A submersible 15 kV fuse canister has a solid rubber body whose whole outside must be earthed. This part is that outer skin. Distances x run along the body from the supply tee's axis.

- Insulation inside: 96 mm diameter, x = 196 to 522. At x = 444 a 59 mm branch rises to 134 mm above the axis.
- Tee sleeve: 107 mm bore, ending at x = 208, with a 110 mm groove whose square wall is at x = 203. It must catch.
- Earthing clamp: 114.8 mm bore, reaching x = 223.
- Latch band: 101.6 mm bore, x = 490 to 515, pushed towards the mouth with up to 1,300 N.
- Plug: taper 1 in 8 on the radius, 82 mm across at x = 526, under a flat 106 mm flange. Seal and earth this flange.
- Branch sleeve: 63 mm bore, 69 to 114 mm above the axis.
- 2 m of water, −30 to +65 °C.
- Press limit 520 mm; 1,500 a year.

The skin must conduct, stretch and stand in water, so it is carbon-loaded EPDM, moulded on steel cores that draw out of both ends and the branch. It is 331 mm long, which suits the press, and mostly 3 mm thick. The inner edge where branch meets body is rounded to 4 mm, because the field crowds at an edge.

At the tee end a barb 1.5 mm high catches the groove. The land beside it is 117.2 mm across, so the clamp squeezes it by 1.2 mm on the radius and earths it.

The band pushes on a collar 2.5 mm high. Its shoulder has π × (53.5² − 51²) = 821 mm², so 1,300 N gives 1.6 MPa. The band bears on two 3 mm lands; the relief between them lets the mouth swell as the plug enters. A rounded bead stands 2 mm proud of the mouth's face, and the flange squeezes it by 1 mm to seal and to earth the plug.

CAD program (build123d, mm):

```python
"""Body shield."""

from functools import cache
from build123d import *

shield_wall = 3
body_r, mouth_x = 51, 526
collar_r = 53.5
leg_r = 56.5
crotch_r = 4  # rounds the shields' inner edges, where the field is highest
body_land_r = 58.6
land_width = 15
plug_stretch = 0.7
cuff_grip, barb_height, barb_x = 0.7, 1.5, 203  # the tee's shield grips the body's cuff and catches on its barb, under the clamp
squeeze = 0.2
band_land, band_relief = 3, 1  # the band bears on two lands; between them the mouth swells freely on the plug
mouth_gap, bead_r, bead_height = 1, 50, 2.5  # the plug's flange squeezes a bead on the mouth, which seals the mouth and earths the plug
face_x = mouth_x - mouth_gap
joint_x, joint_end_x, joint_r = 72, 196, 36  # taper between body and tee
well_x, well_top = 444, 134
well_mouth_r = 22
well_floor_r = 19
well_depth = 73
boss_r, boss_head_r, boss_room_r, boss_step_z = 35, 32.5, 29.5, 66
sleeve_z, sleeve_length, sleeve_r, sleeve_wall = 69, 45, 33.5, 2  # a rigid sleeve keeps the well in the branch at its size against the bushing pushed into it
ring_front = 16
plug_x, plug_small_r, plug_large_r = 462, 33, 41
clamp_x = 112
clamp_width = 111
tee_end_x = clamp_x + clamp_width - land_width
band_x = 490
band_width = 25


def outline(points):
    """A sketch through (u, v), or (u, v, radius) where the corner is round."""
    with BuildSketch() as sketch:
        Polygon(*[p[:2] for p in points], align=None)
        for u, v, radius in (p for p in points if len(p) == 3):
            fillet(sketch.vertices().sort_by_distance((u, v, 0))[0], radius)
    return sketch.sketch


def turned(profile, plane=Plane.XY):
    """A profile of (length, radius), revolved about the plane's x axis."""
    with BuildPart() as part:
        with BuildSketch(plane):
            add(outline(profile))
        revolve(axis=Axis(plane.origin, plane.x_dir))
    return part.part


WELL = Plane((well_x, 0, 0), x_dir=(0, 0, 1), z_dir=(0, 1, 0))


def plug_seat_r(x):
    return plug_small_r - plug_stretch + (plug_large_r - plug_small_r) * (x - plug_x) / (mouth_x - plug_x)


@cache
def body_cavities():
    """The plug's seat and the bushing well."""
    seat_x, floor_z = well_x + ring_front, well_top - well_depth
    seat = turned([(seat_x, 0), (seat_x, plug_seat_r(seat_x)), (mouth_x, plug_seat_r(mouth_x)), (mouth_x, 0)])
    well = turned([(floor_z, 0), (floor_z, well_floor_r, 3), (well_top, well_mouth_r, 1), (well_top, well_mouth_r + 3), (well_top + 1, 0)], WELL)
    return seat, well


@cache
def body_room():
    # all that lies inside the body's shield, and the bare taper that enters the tee
    with BuildPart() as room:
        add(turned([(joint_x, 0), (joint_x, joint_r), (joint_end_x, body_r - shield_wall),
                    (face_x - shield_wall, body_r - shield_wall), (face_x - shield_wall, 0)]))
        add(turned([(0, 0), (0, boss_room_r), (well_top, boss_room_r), (well_top, 0)], WELL))
        fillet(room.edges().filter_by(GeomType.BSPLINE), crotch_r)
    return room.part


cuff_r, collar_x = leg_r - shield_wall + cuff_grip, band_x + band_width
barb = [(barb_x - 1.5, cuff_r + barb_height), (barb_x, cuff_r + barb_height), (barb_x, cuff_r), (tee_end_x, cuff_r)]
body_cuff = [(joint_end_x, body_r), *barb, (tee_end_x, body_land_r), (tee_end_x + land_width, body_land_r, 1), (tee_end_x + land_width, body_r)]
band_seat = [(band_x + band_land, body_r), (band_x + band_land + 1, body_r - band_relief),
             (collar_x - band_land - 1, body_r - band_relief), (collar_x - band_land, body_r), (collar_x, body_r)]
mouth_collar = [(collar_x, collar_r), (face_x - 2, collar_r), (face_x + bead_height, bead_r, 1.5), (face_x, bead_r - 4)]  # its slope leads the band on


@cache
def body_outside():
    neck_r, head_z = sleeve_r - sleeve_wall + squeeze, sleeve_z + sleeve_length + 3
    with BuildPart() as outside:
        add(turned([(joint_end_x, 0), *body_cuff, *band_seat, *mouth_collar, (face_x, 0)]))
        add(turned([(0, 0), (0, boss_r), (boss_step_z, boss_r), (boss_step_z, boss_head_r), (sleeve_z, boss_head_r), (sleeve_z, neck_r),
                    (head_z, neck_r), (head_z, boss_head_r), (well_top, boss_head_r, 2), (well_top, 0)], WELL))
        fillet(outside.edges().filter_by(GeomType.BSPLINE), 3)
    return outside.part


@cache
def make_body_shield():
    with BuildPart() as shield:
        add(body_outside())
        add([body_room(), body_cavities()[0]], mode=Mode.SUBTRACT)
    return shield.part


result = make_body_shield()
```
